This part carries a guitar pickup's coils and magnet and hangs them from two screws. Datum: centre of its upper face, X lengthwise.

- Hanging screws: M2.5 at X ±39, Y 0. Springs 6.8 mm across press down on it there, 4.4 mm below datum. Each screw pulls up with 50 N.
- Six M3 thread-forming pole screws at Y −9, X ±5.2, ±15.6, ±26. It must ground them and help hold their setting.
- Four 2.2 mm screws from below at X ±20.8, Y ±9, with play to shift the stack.
- On top: a bar magnet and packing, Y −12.1 to 16. Bobbins start 3 mm up.
- A 3.5 mm lead lies along Y −14.3 and leaves downward near X −28.5. Its shield, the ground, is soldered on top near X 30, Y −16.
- Metal cover: inside 69 x 37.5 mm, mouth 1.8 mm below datum. Hold and ground it by its long walls, working from below.

The magnet must not be short-circuited. We need 30,000 a year.

The magnet lies on this part, so it must be non-magnetic, and the cover and the grounds call for a metal that solders. I choose 1 mm nickel silver, made in a progressive die.

- **Legs:** 12 mm wide, they drop inside the cover and turn outward below its mouth. At the root, 8.2 mm from the screw, 50 x 8.2 / 2 = 205 MPa, which half-hard strip stands.
- **Feet:** 1 mm of sheet holds 2.2 turns of M2.5. A 1 mm collar underneath makes it 4.4.
- **Lips:** 44 mm long, they stand 0.15 mm inside the cover's walls for solder and end 1 mm below the bobbins.
- **Holes:** 2.65 mm for the pole screws, which form tight threads in them, and 2.4 mm for the 2.2 mm screws.
- **Lead slot:** 7 x 4 mm, long enough for the lead to pass at a slant.

Bend radii equal the thickness, and 1.2 mm slots relieve the bend ends.

The part in FreeCAD (millimetres):

```python
"""Baseplate. The origin is the centre of the plate's underside, 1 mm below the brief's datum."""

import math

import FreeCAD as App
import Part
from FreeCAD import Vector

POLES, POLE_PITCH, ROW_Y = 6, 10.4, 9
POLE_SPAN = (POLES - 1) * POLE_PITCH
POLE_XS = [i * POLE_PITCH - POLE_SPAN / 2 for i in range(POLES)]
PLATE_PILOT = 2.65  # the baseplate's pierced holes widen toward the die, to a mean of 2.7: the DIN 7500-2 pilot for M3 in 1 mm sheet
COVER_W = 38.5
COVER_T = 0.5
PLATE_T, BEND_R = 1, 1
FOOT_SPAN, FOOT_W, FOOT_CORNER = 84, 12, 3
MOUNT_SPAN, MOUNT_D = 78, 2.5  # M2.5 on the centres of a standard humbucker mounting ring
COLLAR_H = 1  # collars under the feet, as high as the hole's metal gives, make 4.4 turns of thread
PLATE_L, PLATE_W, PLATE_CORNER = 68, 36, 3
LEG_DROP, RELIEF_W, RELIEF_DEPTH = 4.4, 1.2, 3.2
LIP_L, LIP_H, SOLDER_GAP = 44, 3, 0.15  # raised long edges to which the cover is soldered
LIP_Y = COVER_W / 2 - COVER_T - SOLDER_GAP
LIP_ROOT = LIP_Y - PLATE_T - BEND_R - RELIEF_W / 2
FIX_CLEAR = 2.4  # the packing is slid up to the magnet before the screws clamp the stack
LEAD_SLOT_L, LEAD_SLOT_W, LEAD_X, LEAD_Y = 7, 4, -28.5, -14.3  # the lead passes at a slant, in line with its run on top of the plate
FIX_X = 2 * POLE_PITCH

outer_r = BEND_R + PLATE_T
leg_x, foot_z = PLATE_L / 2, PLATE_T - LEG_DROP  # outer face of the leg, top of the foot
mounts = [(-MOUNT_SPAN / 2, 0), (MOUNT_SPAN / 2, 0)]


def cutout(x, y, length, width):
    """Rectangular block through the plate, centred on x, y."""
    return Part.makeBox(length, width, PLATE_T, Vector(x - length / 2, y - width / 2, 0))


def slot(x, y, length, width, angle=0):
    """Round-ended block through the plate, centred on x, y."""
    r = width / 2
    s = length / 2 - r
    wire = Part.Wire([
        Part.makeLine(Vector(-s, -r, 0), Vector(s, -r, 0)),
        Part.Arc(Vector(s, -r, 0), Vector(s + r, 0, 0), Vector(s, r, 0)).toShape(),
        Part.makeLine(Vector(s, r, 0), Vector(-s, r, 0)),
        Part.Arc(Vector(-s, r, 0), Vector(-s - r, 0, 0), Vector(-s, -r, 0)).toShape(),
    ])
    solid = Part.Face(wire).extrude(Vector(0, 0, PLATE_T))
    solid.Placement = App.Placement(Vector(x, y, 0), App.Rotation(Vector(0, 0, 1), angle))
    return solid


def bent_profile(corners):
    """Face with square corners, each given as a point and its bend radius."""
    bends = []
    for i, (point, radius) in enumerate(corners):
        before = (corners[i - 1][0] - point).normalize() * radius
        after = (corners[(i + 1) % len(corners)][0] - point).normalize() * radius
        middle = (before + after) * (1 - math.sqrt(0.5))
        bends.append((point + before, point + middle, point + after))
    edges = []
    for i, (start, middle, end) in enumerate(bends):
        edges.append(Part.makeLine(bends[i - 1][2], start))
        if corners[i][1] > 0:
            edges.append(Part.Arc(start, middle, end).toShape())
    return Part.Face(Part.Wire(edges))


plate = Part.makeBox(PLATE_L, PLATE_W, PLATE_T, Vector(-PLATE_L / 2, -PLATE_W / 2, 0))
plate = plate.makeFillet(PLATE_CORNER, [e for e in plate.Edges if e.BoundBox.ZLength > PLATE_T / 2])
openings = [slot(LEAD_X, LEAD_Y, LEAD_SLOT_L, LEAD_SLOT_W)]
for i in (-1, 1):
    openings.append(cutout(i * PLATE_L / 2, 0, 2 * outer_r, FOOT_W + RELIEF_W))
    openings.append(cutout(0, i * PLATE_W / 2, LIP_L + RELIEF_W, PLATE_W - 2 * LIP_ROOT - RELIEF_W))
    for j in (-1, 1):
        openings.append(slot(i * PLATE_L / 2, j * (FOOT_W + RELIEF_W) / 2, 2 * RELIEF_DEPTH, RELIEF_W))
        openings.append(slot(i * (LIP_L + RELIEF_W) / 2, j * PLATE_W / 2, PLATE_W - 2 * LIP_ROOT, RELIEF_W, 90))
plate = plate.cut(openings)

# Stepped legs
y = -FOOT_W / 2
leg = bent_profile([
    (Vector(0, y, PLATE_T), 0),
    (Vector(leg_x, y, PLATE_T), outer_r),
    (Vector(leg_x, y, foot_z), BEND_R),
    (Vector(FOOT_SPAN / 2, y, foot_z), 0),
    (Vector(FOOT_SPAN / 2, y, -LEG_DROP), 0),
    (Vector(leg_x - PLATE_T, y, -LEG_DROP), outer_r),
    (Vector(leg_x - PLATE_T, y, 0), BEND_R),
    (Vector(0, y, 0), 0),
]).extrude(Vector(0, FOOT_W, 0))
foot_corners = [
    e for e in leg.Edges
    if e.BoundBox.XMin > FOOT_SPAN / 2 - 0.01 and e.BoundBox.YLength < 0.01
]
leg = leg.makeFillet(FOOT_CORNER, foot_corners)
legs = [leg, leg.mirror(Vector(0, 0, 0), Vector(1, 0, 0))]

# Raised long edges
x = -LIP_L / 2
lip = bent_profile([
    (Vector(x, 0, 0), 0),
    (Vector(x, LIP_Y, 0), outer_r),
    (Vector(x, LIP_Y, LIP_H), 0),
    (Vector(x, LIP_Y - PLATE_T, LIP_H), 0),
    (Vector(x, LIP_Y - PLATE_T, PLATE_T), BEND_R),
    (Vector(x, 0, PLATE_T), 0),
]).extrude(Vector(LIP_L, 0, 0))
lips = [lip, lip.mirror(Vector(0, 0, 0), Vector(0, 1, 0))]

# Tapped collars under the feet
collar_z = -LEG_DROP - COLLAR_H
collars = [
    Part.makeCylinder((MOUNT_D + PLATE_T) / 2, COLLAR_H, Vector(x, y, collar_z))
    for x, y in mounts
]

holes = [Part.makeCylinder(MOUNT_D / 2, PLATE_T - collar_z, Vector(x, y, collar_z)) for x, y in mounts]
# Holes for the pole screws and the bobbin screws
holes += [Part.makeCylinder(PLATE_PILOT / 2, PLATE_T, Vector(x, -ROW_Y, 0)) for x in POLE_XS]
holes += [
    Part.makeCylinder(FIX_CLEAR / 2, PLATE_T, Vector(x, y, 0))
    for x in (-FIX_X, FIX_X)
    for y in (-ROW_Y, ROW_Y)
]

result = plate.multiFuse(legs + lips + collars).removeSplitter().cut(holes).removeSplitter()
Part.show(result)
```
